Design the visible front of a plug-in switch card. It covers a 1 mm steel wall and carries no clamp load. In mm: x from the middle, y back from the face, z up from its lower edge.
- Wall: front at y 2.5, up to 77.6 wide, top at z 39.
- It holds on without tools, in 4 mm wide windows from y 8 to 11: x ±15 in a sheet with its underside at z 38; x -19.35 and 23.4 in a sheet with its top at z 3.2.
- Port cage 57.25 x 9.45, centred at z 12.775; in front of the wall, spring fingers on all four sides stand up to 0.55 off it. Latches 5.1 wide at x ±7.125, ±21.375 swing down to z 6.5.
- Air holes 3 high: z 31.7 and 27.5 (39 wide), z 22.5 (55 wide).
- Screw ferrules 6.4 across: x ±35.3, z 31.3. Screw heads 5.7 across, 1.65 high: x ±25, z 31.5.
- Light guides 3 x 2, with 5 mm wide lugs at y 1.5 to 2.5: x -26.475, -12.225, 2.025, 16.275, z 3.6.
- A 0.3 mm trim plate covers the front.
- Face under 44.45 high; flame-retardant; 60,000 a year.

PC-ABS V0 is tough enough for snap hooks and meets the flame demand. Moulded in one pull with 1 degree of draft, the face is 80 x 42.5 mm. A rim reaches 1 mm back round the steel wall, and a 0.3 mm recess takes the trim plate, which leaves a 2.2 mm front.

Four hooks hold it. Each is 0.95 mm thick at its root and must bend 0.5 mm at 5.8 mm from it: 1.5 x 0.95 x 0.5 / 5.8² = 2.1 % strain, acceptable for a snap made once or twice. The catches slope and start 0.1 mm behind the windows' edges, so they latch despite scatter.

In front of each hook a window lets the mould's steel form the catch without a slide. The trim plate hides these windows, and the holes for the screw heads.

The light guides' openings narrow toward the face and wedge them. Pockets behind take the lugs, with 0.6 mm at each end for the stub of the gate.

The part in FreeCAD (millimetres):

```python
"""Bezel."""

import math

import FreeCAD as App
import Part
from FreeCAD import Vector

PITCH = 14.25
PORT_H = 8.95
PORT_X = [(k - 1.5) * PITCH for k in range(4)]
PORT_Z = 0.5
T = 1
WALL_Y, TOP_Z, TRAY_Z = 2.5, 39, 2.2
VENT, VENT_PITCH, VENT_ROWS = 3, 4, ((31.7, 10), (27.5, 10), (22.5, 14))
TIE_X = 25
TIE_Z = 31.5
STANDOFF_L = 4
BOARD_T = 1.6
BOARD_Z = TRAY_Z + STANDOFF_L
DECK = BOARD_Z + BOARD_T
FACE_W, FACE_H, FACE_T, FACE_R, RIM, OVERLAY_T, DRAFT = 80, 42.5, 3.5, 2, 1, 0.3, 1
WINDOW_W, WINDOW_H, NOTCH_W, NOTCH_Z = 59.2, 11, 6.8, 6.2
WINDOW_Z = DECK + PORT_Z + PORT_H / 2
HOOK_X, HOOK_W, HOOK_T, HOOK_BARB, HOOK_Y, HOOK_L = 15, 3.6, 0.95, 0.5, 8, 2.6
HOOK_CATCH, HOOK_RAMP = HOOK_Y + 0.1, 0.2  # the sloping catch has room behind its window's edge
LED_X = [x - 5.1 for x in PORT_X]
LOW_HOOK_X = [LED_X[0] + PITCH / 2, LED_X[3] + PITCH / 2]
GUIDE_W, GUIDE_H, GUIDE_Z = 3, 2, TRAY_Z + 0.4
GUIDE_LUG = 1
GATE_ROOM = 0.6  # beside a guide's lugs, for the stub of its gate
CAPTIVE_X = 35.3
CAPTIVE_Z = 31.3
FERRULE_D = 6.4


def front(shape, y):
    """Stand a shape drawn in (x, z) at depth y; it faces the viewer."""
    return shape.rotated(Vector(0, 0, 0), Vector(1, 0, 0), 90).translated(Vector(0, y, 0))


def outline(arcs, radius, height=0):
    """Closed wire through arcs (x, z, start angle, end angle), joined by lines."""
    curves = [
        Part.makeCircle(radius, Vector(x, z, height), Vector(0, 0, 1), start, end) for x, z, start, end in arcs
    ]
    edges = []
    for curve, following in zip(curves, curves[1:] + curves[:1]):
        edges.append(curve)
        edges.append(Part.makeLine(curve.valueAt(curve.LastParameter), following.valueAt(following.FirstParameter)))
    return Part.Wire(edges)


def drafted(arcs, radius, y, depth):
    """Solid from depth y towards the viewer, narrowing with the draft."""
    inset = depth * math.tan(math.radians(DRAFT))
    return front(Part.makeLoft([outline(arcs, radius), outline(arcs, radius - inset, depth)], True, True), y)


def rounded(x, z, width, height, radius):
    """Corner arcs of a rounded rectangle centred on the point."""
    a, b = width / 2 - radius, height / 2 - radius
    return [(x + a, z + b, 0, 90), (x - a, z + b, 90, 180), (x - a, z - b, 180, 270), (x + a, z - b, 270, 360)]


def hook():
    """Snap hook of the bezel; z = 0 is the face of the sheet that it catches in."""
    catch, tip = HOOK_CATCH, HOOK_Y + HOOK_L
    tip_w = HOOK_W - 2 * (tip - WALL_Y) * math.tan(math.radians(DRAFT))
    plan = [(-HOOK_W / 2, WALL_Y), (HOOK_W / 2, WALL_Y), (tip_w / 2, tip), (-tip_w / 2, tip)]
    plan = Part.Face(Part.makePolygon([Vector(x, y, -2) for x, y in plan + plan[:1]])).extrude(Vector(0, 0, 4))
    side = [(WALL_Y, -0.15), (WALL_Y, -0.15 - HOOK_T), (tip, -HOOK_T), (tip, -0.3), (catch + 0.7, HOOK_BARB - 0.02),
            (catch + HOOK_RAMP, HOOK_BARB), (catch, -0.05)]
    side = Part.Face(Part.makePolygon([Vector(-HOOK_W / 2, y, z) for y, z in side + side[:1]]))
    return side.extrude(Vector(HOOK_W, 0, 0)).common(plan)


HOOKS = [App.Placement(Vector(x, 0, TOP_Z - T), App.Rotation()) for x in (-HOOK_X, HOOK_X)] + [
    App.Placement(Vector(x, 0, TRAY_Z + T), App.Rotation(Vector(0, 1, 0), 180)) for x in LOW_HOOK_X
]

# the outline and both rims share the centres of their corners
face_corners = rounded(0, FACE_H / 2, FACE_W, FACE_H, FACE_R)

body = drafted(face_corners, FACE_R, FACE_T, FACE_T)
# seat of the overlay
front_rim = Part.Face(outline(face_corners, FACE_R - (RIM - 0.1)))
body = body.cut(front(front_rim.extrude(Vector(0, 0, OVERLAY_T)), OVERLAY_T))
# seat of the steel wall
body = body.cut(drafted(face_corners, FACE_R - RIM, FACE_T, FACE_T - WALL_Y))

# opening round the cage, with a notch under each latch tongue
openings = [
    (0, WINDOW_Z, WINDOW_W, WINDOW_H, 0.5),
    *[(x, NOTCH_Z + 1.5, NOTCH_W, 3, 0.5) for x in PORT_X],
]
for z, count in VENT_ROWS:
    openings.append((0, z, count * VENT_PITCH + 0.4, VENT - 0.3, 0.3))
for x, z, width, height, radius in openings:
    body = body.cut(drafted(rounded(x, z, width, height, radius), radius, WALL_Y, WALL_Y))

inset = WALL_Y * math.tan(math.radians(DRAFT))
for x in (-CAPTIVE_X, CAPTIVE_X):
    slot = [(x + 0.15, CAPTIVE_Z, -90, 90), (x - 0.15, CAPTIVE_Z, 90, 270)]
    body = body.cut(drafted(slot, (FERRULE_D + 0.3) / 2, WALL_Y, WALL_Y))
for x in (-TIE_X, TIE_X):  # room for screw heads
    body = body.cut(Part.makeCone(3.1 - inset, 3.1, WALL_Y, Vector(x, 0, TIE_Z), Vector(0, 1, 0)))
for x in LED_X:  # the light guides wedge in the draft
    left, right, top = x - GUIDE_W / 2, x + GUIDE_W / 2, GUIDE_Z + GUIDE_H
    body = body.cut(
        Part.makeWedge(left + inset, 0, GUIDE_Z + inset, GUIDE_Z, left, right - inset, WALL_Y, top - inset, top, right)
    )
    lug_w = GUIDE_W + 2 * (GUIDE_LUG + GATE_ROOM)
    body = body.cut(
        Part.makeBox(lug_w, GUIDE_LUG, GUIDE_H + 0.2, Vector(x - lug_w / 2, WALL_Y - GUIDE_LUG, GUIDE_Z - 0.1))
    )

# window for the steel that forms the barb
barb_window = Part.makeBox(HOOK_W, WALL_Y - OVERLAY_T, 1.2, Vector(-HOOK_W / 2, OVERLAY_T, -0.15))
for place in HOOKS:
    body = body.fuse(hook().transformed(place.toMatrix()))
    body = body.cut(barb_window.transformed(place.toMatrix()))

result = body
Part.show(result)
```
